This is the left half of the insulating body of a DIN-rail fuse pole 17.8 mm wide; a matching right half closes it for good at the middle plane. Sizes run forward from the rail seat and up or down from the rail's middle. The rail is 35 mm high with 1 mm lips. A fuse carrier 13.8 mm wide swings on 6.8 mm hubs at 39 forward, 7.5 down, and its fuse sweeps a 28.5 mm radius. Contact tails, 7 x 0.8 mm, have their rear face at 17.4 forward. They are necked to 5.4 mm from 35.5 to 37.4 up and down. The contacts' clips, 5.6 mm wide with a 0.5 mm backing spring behind each, sit at 19.5 forward, 12.1 up, and at 17.3 forward, 20.2 down. The carrier's sprung tongue, 6 mm wide, reaches 29.9 mm from the pivot and clicks into the roof to hold it shut; its pawl reaches 14.3 mm and drops behind a ramp to hold it open. A guard on the carrier's back is 6.6 mm wide. M5 terminal screws with 7.6 mm heads sit at 32 up and down, each in a cage 11.2 mm wide and 7 mm long that slides 7.2 mm and must not turn under 2.5 N m. The cage's apron, 5.4 mm wide, reaches back to 4 forward and out to 37.9 up or down. A latch 11.4 mm wide slides behind the lower rail lip. It travels 4.6 mm, has a sprung bead 0.7 mm proud on each side to park it, and is pushed up by a 3.2 mm coil spring that stands on the shell's sole, 38.8 down. Links to the next pole enter at 23.7 forward, 26.5 up and down. The front passes a 46 mm cutout, and wires up to 25 mm² enter behind the tails. The body carries 500 V parts, must be V-0, and 300,000 are needed a year.

Everything inside has to be held in place by one half while the pole is built, so the shell is a tray of ribs and pockets, all open towards the middle plane. That lets a two-plate mould form it with 1 degree of draft. The side pocket for the latch's bead runs from 3.5 to 1.4 mm behind the rail seat, but below 38.7 down it narrows to the latch's slot through the sole, from 3.2 to 1.5 mm. At full width it would be undercut there by 0.3 mm at its back and 0.1 mm at its front. The bead is 1.5 mm thick, so it still has about 0.1 mm to spare on either side. The right half's designer is asked to narrow the pocket for the other bead to the same 3.2 to 1.5 mm. PA6 V0 insulates, resists flame and welds well.

The side wall is 1.8 mm at the pivot, thick enough to carry the hub in a 7.1 mm hole. Each cage pocket is 11.6 mm wide, so the cage slides but cannot turn. The screw wells are 6.6 mm, narrower than the heads, which keeps the screws in. The wire throats are 7 mm wide, with ramps that lead a thin wire to the tail. A fixed hook takes the upper rail lip in a 35.5 mm recess.

Four hollow spigots, 4.3 mm across and 2.5 mm high, and narrow lips along the seam enter the other half. They are the weld's melting joints, so no metal fastener comes near live parts.

The part in CadQuery (millimetres):

```python
"""Left shell."""

from math import copysign, cos, radians, sin, sqrt, tan
import cadquery as cq

SIDE = cq.Plane((0, 0, 0), (0, -1, 0), (-1, 0, 0))
BOTH = (-1, 1)
PITCH = 17.8
HALF = PITCH / 2
DRAFT = 1
PLAY = 0.2
WALL = 1.2
ROOM = HALF - 1.8  # seam to side wall
TOP, SHOULDER, BACK = 40, 37.2, -5.4
NOSE, CHIN = 45 / 2, 50.2  # DIN 43880 nose
LIP, NOTCH, CHEEK, BEAK = (52.9, 19.7), (47.3, 8.1), (52.4, 3.6, 20), (55, -3)
RAIL, RAIL_LIP = 35.5 / 2, 1.2  # foot for an IEC 60715 TH 35 rail
OUTLINE = [(0, TOP, 0.6), (SHOULDER, TOP, 0.8), (SHOULDER, NOSE), (49.2, NOSE, 7), LIP, NOTCH, CHEEK, (*BEAK, 2),
           (CHIN, -15.6), (CHIN, -NOSE), (SHOULDER, -NOSE), (SHOULDER, -TOP, 0.8), (BACK, -TOP, 1),
           (BACK, -19, 1), (-4.3, -RAIL), (0, -RAIL), (0, RAIL), (-RAIL_LIP, RAIL), (-2, 16.2),
           (BACK, 16.2, 1), (BACK, 33, 1)]
PIVOT = (39, -7.5)
HUB = 6.8
HOLE, HOLE_WAIST, HOLE_SEAT, HOLE_REAR, HOLE_FRONT, HOLE_UP = 3.2, 2.7, 5, 4.7, 31.6, 24.2
HOLE_SECTION = [(0, 0), (0, HOLE_WAIST / 2), (ROOM - 0.1, HOLE / 2), (HALF - 0.9, HOLE_SEAT / 2 - 0.1),
                (HALF, HOLE_SEAT / 2), (HALF, 0)]
BOSS_REAR, BOSS_FRONT, SPIGOT, SPIGOT_LONG = 6.6, 5.2, 4.3, 2.5
LAP = 0.75  # the thinner lips take up so much of the wall's thickness
BAND, BAND_DEEP = (8.2, 32.5), 0.4  # chimney between poles
SCOOP, SCOOP_DEEP = [(32.3, 41), (30.5, 35), (27, 32.2), (13.4, 32.2), (10.2, 35), (8.4, 41)], 1.5
VENTS, VENT_PITCH, VENT, VENT_DEEP = [(27.1, TOP), (27.1, -TOP), (43.4, NOSE)], 3.1, (5.6, 1.6), 3.6
LINK_AT, LINK_SEAT, LINK_HOLE, LINK_SUNK, LINK_LEDGE = (23.7, 26.5), (8, 3), (4.8, 1.7), 0.9, 3
SEAL_AT, SEAL = (50.2, -11.3), 1.4
COLLAR_TOP, COLLAR_HALF, COLLAR_LUG, COLLAR_LUG_HALF = TOP + 1.5, 5.7, 0.8, 2.6
COLLAR = [(4.8, TOP - 0.5), (19, TOP - 0.5), (17.9, COLLAR_TOP), (6, COLLAR_TOP)]
WELL, WELL_RING, RELIEF = 6.6, 8.7, 0.4
SCREW_UP = 32
SHANK = 13
HEAD = 7.6
HEAD_HIGH = 3
TAIL, TAIL_WIDE, TAIL_END, TAIL_NECK, TAIL_NOTCH = 17.4, 7, 38.6, 5.4, (35.5, 37.4)
CONTACT_T = 0.8
TAIL_FACE = TAIL + CONTACT_T
HEAD_TOP = TAIL_FACE + SHANK + HEAD_HIGH
CAGE_T, CAGE_R, CAGE_LONG, MOUTH, CAGE_TRAVEL = 1.5, 0.8, 7, 8.2, 7.2
APRON_WIDE, APRON_LONG, APRON_UP = 5.4, CAGE_TRAVEL - 1, (CAGE_LONG + CAGE_T) / 2 + CAGE_R + 0.05
LEAN = 7  # shut, the fuse leans back and stands just above the lower front hole's tube
UPPER_CLIP = (19.5, 12.1, 90 + LEAN)  # forward, off the middle, tilt
LOWER_CLIP = (17.3, 20.2, 90 - LEAN)
CLIP_WIDE = 5.6
BACKING_T = 0.5
GUARD_HALF = 3.3
DRUM = 12.9
LATCH_HALF = 5.7
LATCH_FRONT = 0.4
LATCH_BACK = -4.1
LATCH_STEP = -3.1
LATCH_FOOT = -44
SOLE = -TOP + WALL
LATCH_NECK = -1.6
CATCH_END = -36.9
CATCH = [(LATCH_HALF, -35.4), (LATCH_HALF + 0.7, -35.7), (LATCH_HALF + 0.7, -36), (LATCH_HALF, CATCH_END)]
LUG_TOP = -27
SPRING = 3.2
SPRING_AT = LATCH_NECK + PLAY + SPRING / 2
SPRING_ROOM = SPRING_AT + SPRING / 2 + PLAY
LATCH_CHANNEL = [(LATCH_FRONT + PLAY, PLAY - RAIL), (LATCH_BACK - PLAY, PLAY - RAIL), (LATCH_BACK - PLAY, SOLE),
                 (LATCH_STEP - PLAY, SOLE), (LATCH_STEP - PLAY, LATCH_FOOT), (LATCH_NECK + PLAY, LATCH_FOOT),
                 (LATCH_NECK + PLAY, SOLE), (LATCH_FRONT + PLAY, SOLE)]
SILL, LEDGE, BULKHEAD, DUCT, FRONT_WALL = PIVOT[1] - DRUM, 24.5, 27, 19.6, SHOULDER - WALL
BAY_IN, BAY_OUT = SCREW_UP - CAGE_LONG / 2 - 0.25, SCREW_UP + CAGE_LONG / 2 + 0.25
TAIL_PLAY = 0.15
TAIL_SLOT = (TAIL - TAIL_PLAY, TAIL_FACE + TAIL_PLAY)
ROOF = 28.9  # an arc about the pivot, which keeps the fuse on its floor
DETENT = [(35.3, 20), (34, 22.45, 1), (28, 19.15)]  # the tongue's notch in it
PAWL_RAMP = [(HOLE_FRONT, -22.2), (PIVOT[0], -20.75), (40.5, WALL - NOSE)]
CHAMBER = [(58, 17.7), (47, 20.8, 25), (41, 21.3), *DETENT, (23.6, 14.8), (24.35, 8.45), (17.75, 7.65), (15.4, BULKHEAD),
           (HOLE_REAR, BULKHEAD), (HOLE_REAR, HOLE_UP), (WALL, 22), (WALL, -16.5), (2, -18), (2, -HOLE_UP),
           (HOLE_REAR, -BULKHEAD), (15.8, -BULKHEAD), (14.5, -16.3), (18.4, -15.8), (19.4, -LEDGE), (HOLE_FRONT, -LEDGE),
           *PAWL_RAMP, (47.5, WALL - NOSE), (48.5, SILL), (58, SILL)]
HOLLOWS = [[(BACK + WALL, 19), (0, 19), (0, 26), (SPRING_ROOM, BAY_IN), (SPRING_ROOM, -SOLE), (0.6, -SOLE), (BACK + WALL, 32.6)],
           [(20.7, 16.8), (28.4, 21.1), (28.4, LEDGE), (19.7, LEDGE)]]
ENTRY, CAGE_ROOM = TAIL - CAGE_TRAVEL, MOUTH / 2 + CAGE_T + PLAY
NECK_ROOM, TAIL_ROOM = TAIL_NECK / 2 + TAIL_PLAY, TAIL_WIDE / 2 + TAIL_PLAY
APRON_END, APRON_ROOM = ENTRY - APRON_LONG - PLAY, SCREW_UP + APRON_UP + CAGE_T / 2 + PLAY
LINK_ROOM = (LINK_AT[1] - LINK_HOLE[1] / 2 - 0.1, LINK_AT[1] + LINK_HOLE[1] / 2 + 0.1)
TERMINAL_ROOMS = [  # rear, front, inner, outer, depth from the seam
    (ENTRY - CAGE_T - PLAY, HEAD_TOP + PLAY, BAY_IN, BAY_OUT, CAGE_ROOM),  # cage
    (TAIL_FACE + SHANK - 0.5, HEAD_TOP + PLAY, SCREW_UP - HEAD / 2 - PLAY, SCREW_UP + HEAD / 2 + PLAY, HEAD / 2),  # screw head
    (APRON_END, ENTRY + 2, BAY_OUT - 0.5, APRON_ROOM, APRON_WIDE / 2 + PLAY),  # the cage's apron
    (APRON_END, ENTRY - CAGE_T - PLAY - WALL, BAY_IN, APRON_ROOM, CAGE_ROOM),
    (DUCT, FRONT_WALL, BAY_OUT + WALL, -SOLE, CAGE_ROOM),  # duct to the vents
    (29.5, 32, BAY_OUT - 1, BAY_OUT + 1.5, MOUTH / 2),
    (34.4, FRONT_WALL, NOSE + 0.5, BULKHEAD, ROOM),  # coring before the front holes
    (*TAIL_SLOT, BAY_IN, TAIL_END + PLAY, NECK_ROOM),  # the contact's notched tail
    (*TAIL_SLOT, TAIL_NOTCH[1] - PLAY, TAIL_END + PLAY, TAIL_ROOM),
    (LINK_AT[0] - 2.55, LINK_AT[0] + 2.55, *LINK_ROOM, ROOM),  # a closed tube for the connectors, wider at their barbs
    (LINK_AT[0] - 3.4, LINK_AT[0] + 3.4, *LINK_ROOM, LINK_LEDGE)]
THROAT = [(0, ENTRY), (2.4, ENTRY + 0.05), (3.5, ENTRY + 1.2), (3.5, TAIL - 2), (NECK_ROOM, TAIL - 0.1), (0, TAIL - 0.05)]
FUNNEL, FUNNEL_DEEP = [(0, 6.8), (3.9, 6.88), (5, 8.03), (5, TAIL - 2), (4.35, TAIL - 0.1), (0, TAIL)], 0.7
LAPS = [  # lips along the left shell's seam: rear, front, inner, outer, height, the ends that have them
    (APRON_END - 1, APRON_END, BAY_IN, APRON_ROOM + 1, SPIGOT_LONG, BOTH),
    (APRON_END, ENTRY - 1, APRON_ROOM, APRON_ROOM + 1, SPIGOT_LONG, BOTH),
    (DUCT, FRONT_WALL, -SOLE, LAP - SOLE, WALL, BOTH),
    (FRONT_WALL, FRONT_WALL + LAP, NOSE + 0.5, BULKHEAD, WALL, BOTH),
    (WALL - LAP, WALL, -16.5, 17.5, WALL, [1]),
    (SHOULDER, 47, 20, NOSE - WALL + LAP, WALL, [1]),
    (41, 47, NOSE - WALL, NOSE - WALL + LAP, WALL, [-1])]


def outline(corners, depth, inset=0):
    """A wire of the side view, moved inwards with its corners kept; a third number rounds that corner."""
    points = [cq.Vector(*c[:2]) for c in corners]
    if sum(a.cross(b).z for a, b in zip(points, points[1:] + points[:1])) < 0:
        inset = -inset
    path = []
    for before, at, after, corner in zip(points[-1:] + points, points, points[1:] + points[:1], corners):
        u, v = (at - before).normalized(), (after - at).normalized()
        swing, spread = u.cross(v).z, 1 + u.dot(v)
        at = at + cq.Vector(-u.y - v.y, u.x + v.x) * (inset / spread)
        if len(corner) == 3:
            radius = corner[2] - copysign(1, swing) * inset
            reach = radius * abs(swing) / spread
            middle = at + (v - u).normalized() * (radius * (sqrt(2 / spread) - 1))
            path.append([(p.x, p.y) for p in (at - u * reach, middle, at + v * reach)])
        else:
            path.append([(at.x, at.y)])
    wire = cq.Workplane(SIDE).workplane(offset=depth).moveTo(*path[-1][-1])
    for stops in path:
        wire = wire.lineTo(*stops[0])
        if len(stops) == 3:
            wire = wire.threePointArc(stops[1], stops[2])
    return wire.wire().val()


def panel(a0, a1, b0, b1):
    return [(a0, b0), (a1, b0), (a1, b1), (a0, b1)]


def leaning(at, corners):
    """Corners set about a point and leaning back with the fuse."""
    c, s = cos(radians(LEAN)), sin(radians(LEAN))
    return [(at[0] + x * c - y * s, at[1] + x * s + y * c) for x, y in corners]


def narrowing(high, angle=DRAFT):
    return high * tan(radians(angle))


def drafted(corners, end, start=0):
    """A solid of the side view, from start to end off the seam, narrowing by the mould's draft."""
    wires = [outline(corners, start), outline(corners, end, narrowing(abs(end - start)))]
    return cq.Workplane(obj=cq.Solid.makeLoft(wires, True))


def disc(at, across, end, start=0, angle=DRAFT):
    """A drafted round, from start to end off the seam."""
    high = abs(end - start)
    return cq.Workplane(obj=cq.Solid.makeCone(
        across / 2, across / 2 - narrowing(high, angle), high,
        cq.Vector(-start, -at[0], at[1]), cq.Vector(copysign(1, start - end), 0, 0)))


def chimney(depth, inset=0):
    """The band's outline, which bends round the four holes."""
    bend, end = 2 - inset, TOP + 2 - inset
    wire = cq.Workplane(SIDE).workplane(offset=depth).moveTo(BAND[0] + inset, -end)
    for edge, at, radius, way in ((BAND[1] - inset, HOLE_FRONT, 3.7 + inset, 1), (BAND[0] + inset, HOLE_REAR, 5 + inset, -1)):
        off = edge - way * bend - at
        rise = way * sqrt((radius + bend) ** 2 - off ** 2)
        share = radius / (radius + bend)
        wire = wire.lineTo(edge, -way * end)
        for up in (-way * HOLE_UP, way * HOLE_UP):
            wire = (
                wire.lineTo(edge, up - rise)
                .tangentArcPoint((at + share * off, up - share * rise), relative=False)
                .tangentArcPoint((at + share * off, up + share * rise), relative=False)
                .tangentArcPoint((edge, up + rise), relative=False)
            )
        wire = wire.lineTo(edge, way * end)
    return wire.wire().val()


def tail_path(clip, end):
    """A contact's middle line in the side view, from the middle of the clip to the tail's tip."""
    (forward, up, tilt), tail = clip, TAIL + CONTACT_T / 2
    return [(forward, up), (tail, up - (forward - tail) * tan(radians(tilt))), (tail, end)]


# A half pole, still solid, with its outer edges chamfered
body = cq.Workplane(obj=cq.Solid.makeLoft([
    outline(OUTLINE, 0),
    outline(OUTLINE, HALF - 0.2, narrowing(HALF - 0.2)),
    outline(OUTLINE, HALF, narrowing(HALF) + 0.2)], True))
for end in BOTH:
    body = body.union(drafted([(d, end * h) for d, h in COLLAR], COLLAR_HALF))
    body = body.union(drafted([(d + COLLAR_LUG, end * h) for d, h in COLLAR], COLLAR_LUG_HALF))

# All that is sunk into it from the side
body = body.cut(cq.Workplane(obj=cq.Solid.makeLoft(
    [chimney(HALF), chimney(HALF - BAND_DEEP, narrowing(BAND_DEEP))], True)))
for end in BOTH:
    body = body.cut(drafted([(d, end * h) for d, h in SCOOP], HALF - SCOOP_DEEP, HALF))
    # Seat, lead-in and hole for a pole connector
    body = body.cut(
        cq.Workplane("YZ", origin=(-HALF, -LINK_AT[0], end * LINK_AT[1]))
        .slot2D(*LINK_SEAT)
        .extrude(LINK_SUNK, taper=DRAFT)
    )
    body = body.cut(
        cq.Workplane("YZ", origin=(LINK_SUNK - HALF, -LINK_AT[0], end * LINK_AT[1]))
        .rect(LINK_HOLE[0] + 1.6, LINK_HOLE[1])
        .workplane(offset=HALF - LINK_SUNK - ROOM)
        .rect(*LINK_HOLE)
        .loft(ruled=True)
    )
for forward, up in VENTS:
    body = body.cut(
        cq.Workplane("YZ", origin=(-HALF, -forward, up))
        .rarray(VENT_PITCH, 1, 3, 1)
        .slot2D(*VENT, 90)
        .extrude(VENT_DEEP, taper=DRAFT)
    )
body = body.cut(disc(PIVOT, HUB + 0.3, ROOM, HALF)).cut(disc(SEAL_AT, SEAL, ROOM, HALF))
# Groove for the sealing wire
body = body.cut(
    cq.Workplane("YZ", origin=(-HALF, -SEAL_AT[0] - 2, SEAL_AT[1]))
    .slot2D(4 + SEAL + 0.2, SEAL + 0.2)
    .extrude(0.7, both=True)
)
# Four countersunk holes right through
for at in (HOLE_REAR, HOLE_FRONT):
    for end in BOTH:
        body = body.cut(
            cq.Workplane("XY", origin=(0, -at, end * HOLE_UP))
            .polyline([(-x, radius) for x, radius in HOLE_SECTION])
            .close()
            .revolve(360, (0, 0, 0), (1, 0, 0))
        )

rooms = drafted(leaning(PIVOT, panel(-15, 15, 24, TOP)), ROOM).intersect(disc(PIVOT, 2 * ROOF, ROOM))
for corners in (CHAMBER, *HOLLOWS):
    rooms = rooms.union(drafted(corners, ROOM))
for end, (forward, up, _) in zip(BOTH, (LOWER_CLIP, UPPER_CLIP)):
    seat = panel(-CONTACT_T / 2 - BACKING_T - TAIL_PLAY, 8, -CLIP_WIDE / 2 - PLAY, CLIP_WIDE / 2 + PLAY)
    rooms = rooms.union(drafted(leaning((forward, end * up), seat), ROOM))
for at, boss in ((HOLE_FRONT, BOSS_FRONT), (HOLE_REAR, BOSS_REAR)):
    for end in BOTH:
        rooms = rooms.cut(disc((at, end * HOLE_UP), boss, ROOM, angle=-DRAFT))
body = body.cut(rooms)
# The rib that screens the upper clip from the slots in the right half's side lets the carrier's guard by
body = body.cut(drafted(leaning(PIVOT, panel(-18, -12, 17, 20)), GUARD_HALF + 0.3))
for rear, front, inner, outer, deep in TERMINAL_ROOMS:
    for end in BOTH:
        body = body.cut(drafted(panel(rear, front, end * inner, end * outer), deep))
for end, clip in zip(BOTH, (LOWER_CLIP, UPPER_CLIP)):
    tail = [(d, end * h) for d, h in tail_path(clip, BAY_IN + 1)]
    body = body.cut(drafted([(d + way * (CONTACT_T / 2 + TAIL_PLAY), h) for way in BOTH for d, h in tail[::way]], CAGE_ROOM))
    throat = [
        cq.Wire.makePolygon([cq.Vector(-x, -d, end * up) for x, d in corners], close=True)
        for up, corners in ((BAY_OUT - 1, THROAT), (COLLAR_TOP - FUNNEL_DEEP, THROAT), (COLLAR_TOP, FUNNEL))
    ]
    body = body.cut(cq.Workplane(obj=cq.Solid.makeLoft(throat, True)))
body = (
    body.copyWorkplane(cq.Workplane("XZ", origin=(0, -SHOULDER, 0)))
    .rarray(1, 2 * SCREW_UP, 1, 2)
    .cboreHole(WELL, WELL_RING, RELIEF, 4)
)
body = body.cut(drafted(LATCH_CHANNEL, LATCH_HALF + PLAY))
# The bead's pocket keeps within the channel's drafted sides, so that the sole has no undercut
bead_room = drafted(panel(LATCH_STEP - 2 * PLAY, LATCH_NECK + PLAY, SOLE - 0.4, CATCH[0][1] + 0.5), ROOM, LATCH_HALF + PLAY)
body = body.cut(bead_room.intersect(drafted(LATCH_CHANNEL, ROOM)))
body = body.cut(drafted(panel(0, SPRING_ROOM, SOLE, LUG_TOP), SPRING / 2 + PLAY))

# Hollow spigots and lips are the weld's shear joints, and overlap the seam
for at in [(forward, end * HOLE_UP) for forward in (HOLE_REAR, HOLE_FRONT) for end in BOTH]:
    body = body.union(disc(at, SPIGOT, -SPIGOT_LONG).cut(disc(at, HOLE_WAIST, -SPIGOT_LONG, angle=-DRAFT)))
cores = cq.Workplane(obj=cq.Compound.makeCompound([
    cq.Solid.extrudeLinear(face, cq.Vector(SPIGOT_LONG + 1, 0, 0)) for face in rooms.faces(">X").vals()]))
for rear, front, inner, outer, high, places in LAPS:
    for end in places:
        lip = (
            cq.Workplane("YZ")
            .polyline([(-d, h) for d, h in panel(rear, front, end * inner, end * outer)])
            .close()
            .extrude(high)
        )
        body = body.union(lip.cut(cores))

result = body
```
